Design the back half of a small status lamp for a model aircraft. It holds the light's circuit board and is strapped to the landing gear, facing aft.

Use the lamp's centre and its flat back as datum, with z toward the viewer. The back lies against a flat nylon beam. A 2.5 mm cable tie passes over the lamp's front and round the beam, 5.5 mm to one side of centre; it may be drawn up to its 80 N rating. The board is 20 x 20 x 1 mm and needs 3 mm above it for the light and the cable, with solder joints below. A lid, 22.6 mm square and 1.2 mm thick, is bonded in at the front. A 3 mm cable leaves through the top edge, 1 mm to the tie's side of centre, into a 5.4 mm rubber boot that is glued on outside.

Expect sun, dust and vibration. 10,000 a year.

The stack gives the depth: a 1.2 mm floor, 0.6 mm for solder, the 1 mm board, 3 mm of room and the 1.2 mm lid come to 7 mm. The tray is 25 mm square.

I mould it in ABS, which bonds readily; its weakness is that sun will fade it and in time make it brittle, so I colour it with carbon black, which slows both. Two low ribs lift the board off the floor, and it is glued to them, as nothing in the tray clamps it against vibration. The lid drops into a 22.9 mm recess and rests on a ledge that only the cable's notch interrupts, so the tie's pull passes through lid and walls to the beam and not through the board. Beside the lid the wall is 1.05 mm, and below the ledge 1.8 mm.

The cable lies in a 3.2 mm notch that is open at the front. It can be laid in, already soldered, before the lid closes over it, and the mould's core forms it without a slide. There the core shuts against the outside of the top wall, which leans 3°, as at the other walls' 0.6° the steel would scuff and flash. The lean thins that wall to 0.99 mm beside the lid and 1.6 mm at the floor. The boot sits flat on it, 3° out of square, which the cable follows. The lid ends inside the wall, so the notch also stays open to the front over 3.2 x 1.2 mm, and dust could get in past the cable. I have it filled flush with neutral-cure silicone once the lid is in. The outer back edge has a 1.8 mm radius and the inner one 0.6 mm, which keeps the corner no thicker than the side wall.

The part in CadQuery (millimetres):

```python
"""Lamp tray."""

import math

import cadquery as cq

RIB_DRAFT = 0.6
SHUT_OFF = 3  # the draft of a face along which the two halves of a mould shut on each other
LAMP = 25
LAMP_T = 7
LAMP_R = 2.8
LAMP_WALL = 1.2
LAMP_BOARD, LAMP_BOARD_Z, LAMP_LEDGE = 20, 1.8, 0.6
LAMP_INSIDE_R = LAMP_WALL / 2  # round the tray's floor; the edge behind it has one wall more
LAMP_LID = 22.6
LAMP_PLAY = 0.3
LAMP_CABLE_X = 1
LAMP_CABLE_Z = 4.3
LEAD_D = 3


def slab(length, width, corner, z=0):
    outline = cq.Sketch().rect(length, width).vertices().fillet(corner)
    return cq.Workplane("XY", origin=(0, 0, z)).placeSketch(outline)


def lamp_notch():
    return (
        cq.Workplane("XZ", origin=(0, LAMP / 2 - 2.5, 0))
        .center(LAMP_CABLE_X, LAMP_CABLE_Z + 2)
        .slot2D(4 + LEAD_D + 0.2, LEAD_D + 0.2, 90)
    )


def drafted(plane, low_draft, high_draft):
    """A bar across the tray, full size at the rim and narrower at the bottom."""
    low = LAMP / 2 - LAMP_T * math.tan(math.radians(low_draft))
    high = LAMP / 2 - LAMP_T * math.tan(math.radians(high_draft))
    return (
        cq.Workplane(plane)
        .polyline([(-low, 0), (high, 0), (LAMP / 2, LAMP_T), (-LAMP / 2, LAMP_T)])
        .close()
        .extrude(LAMP, both=True)
    )


room = LAMP_LID - 2 * LAMP_LEDGE

tray = (
    drafted("XZ", RIB_DRAFT, RIB_DRAFT)
    .intersect(drafted("YZ", RIB_DRAFT, SHUT_OFF))  # the mould shuts on the top wall, across the notch
    .edges("not #Z")
    .fillet(LAMP_R)
    .faces("<Z")
    .edges()
    .fillet(LAMP_INSIDE_R + LAMP_WALL)
)

lid_seat = slab(LAMP_LID + LAMP_PLAY, LAMP_LID + LAMP_PLAY, LAMP_R - 1.05, LAMP_T).extrude(-LAMP_WALL)
inside = (
    slab(room, room, 1.2, LAMP_T)
    .extrude(-(LAMP_T - LAMP_WALL), taper=RIB_DRAFT)
    .faces("<Z")
    .edges()
    .fillet(LAMP_INSIDE_R)
)
tray = tray.cut(lid_seat).cut(inside)

ribs = (
    cq.Workplane("XY", origin=(0, 0, LAMP_WALL))
    .pushPoints([(LAMP_BOARD / 2 - 2, 0), (2 - LAMP_BOARD / 2, 0)])
    .rect(1.2, LAMP_BOARD - 4)
    .extrude(LAMP_BOARD_Z - LAMP_WALL)
)
tray = tray.union(ribs)  # ribs that carry the board
tray = tray.cut(lamp_notch().extrude(-3))  # filled flush with silicone once the lid is in

result = tray
```
